- Gives a cleaning robot's drive wheel its grip on tiles, wood, short carpet and the edges of door sills up to 18 mm high.
- Sits on an ABS rim 58 mm across and 18 mm wide; the axle runs 34 mm above the floor.
- Measured from the middle of the rim's width, the gear case is 10.9 mm away on one side and the edge of the wheel opening 11 mm on the other. Behind the wheel, the opening also has an edge on the gear case's side, 10.2 mm away, which the tyre passes when the wheel drops.
- Carries up to 17 N and 0.7 N m at peak, at 0.3 m/s.
- Must not creep on the rim or mark floors; meets water and dust.
- Yearly need: 200,000.

Axle height and rim leave a ring of 5 mm, from radius 29 to 34. I mould it in TPE straight onto the rim, so there is no loose fit to creep. At peak the bond carries 0.7 N m / 29 mm = 24 N over 33 cm², under 0.01 MPa.

A smooth tread would do on tiles, but at a sill the wheel has to hook onto an edge. So each side has 24 notches, 3.2 mm wide and 1.6 deep, which leave lugs nearly 6 mm long round the tread. The two rows are offset by half a pitch, so that one row has a lug where the other has a gap, and the wheel runs quietly. A band 1.6 mm wide in the middle stays whole; the mould parts there, and each half draws its own row of notches. The tread falls 0.1 mm toward its sides for draft. At 18 mm wide it keeps about 2 mm from the gear case and the opening's outer edge, and 1.2 mm from the edge behind it when the wheel drops.

CAD program (build123d, mm):

```python
"""Tyre. Two staggered rows of lugs, moulded onto the hub.
z runs along the axle, away from the gear case; the middle of the rim's width lies at z = 24.5."""

import math
from build123d import *

def polar(radius, angle, centre=(0, 0)):
    return centre[0] + radius * math.cos(math.radians(angle)), centre[1] + radius * math.sin(math.radians(angle))


SKIN_DRAFT = 1.0
DRAFT = 0.5
R_TYRE = 34
R_RIM = 29
TYRE_FROM, TYRE_TO, HUB_WEB, TREADS = 15.5, 33.5, 28.5, 24


def rect(x0, x1, y0, y1, radius=0):
    return poly([(min(x0, x1), min(y0, y1)), (max(x0, x1), min(y0, y1)), (max(x0, x1), max(y0, y1)), (min(x0, x1), max(y0, y1))], radius)


def block(at, wide, long, radius=0, turn=0):
    return Pos(*at) * Rot(0, 0, turn) * rect(-wide / 2, wide / 2, -long / 2, long / 2, radius)


def poly(points, radius=0):
    with BuildSketch() as sketch:
        Polygon(*points, align=None)
        if radius:
            fillet(sketch.vertices(), radius)
    return sketch.sketch


def profile(points):
    """A closed section; a point (x, y, "arc") is the middle of an arc between its neighbours."""
    edges = [Edge.make_three_point_arc(before, point[:2], after) if len(point) == 3 else Edge.make_line(point, after)
             for before, point, after in zip(points[-1:] + points[:-1], points, points[1:] + points[:1]) if len(after) == 2]
    with BuildSketch() as sketch:
        add(Face(Wire(edges)))
    return sketch.sketch


def spun(points, seam=-90):
    """A section (radius, z) revolved about z."""
    with BuildPart() as part:
        revolve(Plane.XZ.rotated((0, 0, seam)) * profile(points), Axis.Z)
    return part.part


def prism(outline, z0, z1, taper=DRAFT):
    """An outline drawn at z0 and extruded to z1; it narrows by the taper on its way."""
    way = (0, 0, 1 if z1 > z0 else -1)
    with BuildPart() as part:
        extrude(Pos(0, 0, z0) * outline, amount=abs(z1 - z0), dir=way)
        if taper:
            draft([face for face in part.faces() if abs(face.normal_at().Z) < 0.5], Plane((0, 0, z0), z_dir=way), taper)
    return part.part


def prisms(outlines, z0, z1, taper=DRAFT):
    return [prism(face, z0, z1, taper) for outline in (outlines if isinstance(outlines, list) else [outlines]) for face in outline.faces()]


def pocket(outlines, z0, z1, taper=DRAFT):
    add(prisms(outlines, z0, z1, taper), mode=Mode.SUBTRACT)


RIM_LINE = [(R_RIM - 0.15, TYRE_FROM), (R_RIM, HUB_WEB), (R_RIM - 0.1, TYRE_TO)]

middle = (TYRE_FROM + TYRE_TO) / 2
with BuildPart() as part:
    add(spun([*RIM_LINE[::-1], (R_TYRE - 0.9, TYRE_FROM), (R_TYRE - 0.1, TYRE_FROM + 0.9), (R_TYRE, middle), (R_TYRE - 0.1, TYRE_TO - 0.9), (R_TYRE - 0.9, TYRE_TO)]))
    for edge, first in ((TYRE_FROM, 0), (TYRE_TO, 0.5)):
        angles = [360 * (k + first) / TREADS for k in range(TREADS)]
        pocket([block(polar(R_TYRE, a), 3.4, 3.2, turn=a) for a in angles], edge, middle + math.copysign(0.8, edge - middle), SKIN_DRAFT)

result = part.part
```
